In a robot's charging dock, two sprung levers each carry a metal contact that touches a pad under the robot. Design the contact. x is from the middle of the lever's head, positive away from the arriving robot; heights are from the floor.
- Lever head: plastic, 16.5 long and 11 wide. Its underside slopes from 7.1 in front to 5.7 behind. Its top can follow the contact. Two arms, 10.6 apart and at heights from 5.4 to 7, run from its rear end to the pivot. A spring pushes up into a 5.6 hole in its underside at x 2.4.
- The lever rocks 5 degrees about a pivot at x 42, height 6.2. At the end of its swing the contact lands on the dock's floor plate, whose top is at 2.2.
- Robot: its lower edge arrives at 11.5; the pads lie at 11.7. Raised, the contact should stand about 2 above them.
- Window round the head: 18.4 x 11.4, from x -9.4 to 9. Its rear wall starts at height 7.
- 19 V, 0.6 A, 0.2 to 1.7 N of contact force; a lead joins at the rear.
- Damp floors. 120,000 a year.

The contact force can fall to 0.2 N on a damp floor, so the surface matters more than the section. I stamp the part from 0.5 mm brass and plate it with nickel against tarnish. At 10 mm wide it has 5 mm² for 0.6 A, far more than it needs.

The strip wraps the lever's head. Its front corner starts below 11, under the robot's edge, and the top slopes up at about 12 degrees to a ridge at 13.8. A heavy nose presses the lever down as it slides up the slope; a light one may ride up on it instead. The ridge is 3 mm long, and with the lever pressed down its rear edge meets the pad.

Both ends run down the head and fold under it by 2.7 mm, which holds the contact without screws or glue. The lever's arms, 0.3 mm away on each side, keep it from slipping sideways. The tabs follow the head's sloping underside, so they land flat when the lever has swung its 5 degrees. All bends have an inner radius of 0.5 mm, equal to the thickness. The rear leg gives the lead a flat face, but only from 6.2 to 7 in height. Above that the window's wall is 0.2 mm behind the leg, and a joint there would jam the lever, so the lead must be soldered across the foot of the leg, below 7.

CAD program (CadQuery, mm):

```python
"""Dock contact."""

from math import cos, radians, sin, tan
import cadquery as cq


def polar(r, angle, centre=(0, 0)):
    return centre[0] + r * cos(radians(angle)), centre[1] + r * sin(radians(angle))


TAB = 3
STRIP_T = 0.5
DOCK_TIP = -117
TOWER_L = 48
RAMP = [(DOCK_TIP, 3.5), (-92, 8.5), (-TOWER_L / 2, 11)]
CONTACT_X = -82
CONTACT_L = 17
CONTACT_W = 11
CONTACT_TOP = 13.8
SOLE_Z = 1
SOLE_T = 1.2
ROCK = (-40, 6.2)
CONTACT_SWING = 5

SOLE_TOP = SOLE_Z + SOLE_T


def under_contact(x):
    """The height of the lever head's underside, which slopes so that the folded tabs land flat on the dock's floor plate."""
    return SOLE_TOP + STRIP_T + (ROCK[0] - CONTACT_X - x) * tan(radians(CONTACT_SWING))


CONTACT_PATH = [(-CONTACT_L / 2, under_contact(-CONTACT_L / 2) - STRIP_T / 2), (-CONTACT_L / 2, RAMP[1][1] + 2), (CONTACT_L / 2 - 3, CONTACT_TOP - STRIP_T / 2),
                (CONTACT_L / 2, CONTACT_TOP - STRIP_T / 2), (CONTACT_L / 2, under_contact(CONTACT_L / 2) - STRIP_T / 2)]


def loop(offset, radius):
    """A block inside the closed contact path, offset from the strip's middle line, with rounded bends."""
    width = CONTACT_W - 1
    return (
        cq.Workplane("XZ", origin=(0, width / 2, 0))
        .polyline(CONTACT_PATH).close()
        .offset2D(offset, "intersection")
        .extrude(width)
        .edges("|Y").fillet(radius)
    )


# Its tabs are folded under the lever's head, in one line with a gap between them
front, rear = CONTACT_PATH[0], CONTACT_PATH[-1]
front_end = polar(TAB, -CONTACT_SWING, front)
rear_end = polar(-TAB, -CONTACT_SWING, rear)
across = 90 - CONTACT_SWING
gap = (
    cq.Workplane("XZ", origin=(0, CONTACT_W / 2, 0))
    .polyline([
        polar(-STRIP_T, across, front_end),
        polar(STRIP_T, across, front_end),
        polar(STRIP_T, across, rear_end),
        polar(-STRIP_T, across, rear_end),
    ])
    .close()
    .extrude(CONTACT_W)
)

result = loop(STRIP_T / 2, 2 * STRIP_T).cut(loop(-STRIP_T / 2, STRIP_T)).cut(gap)
```
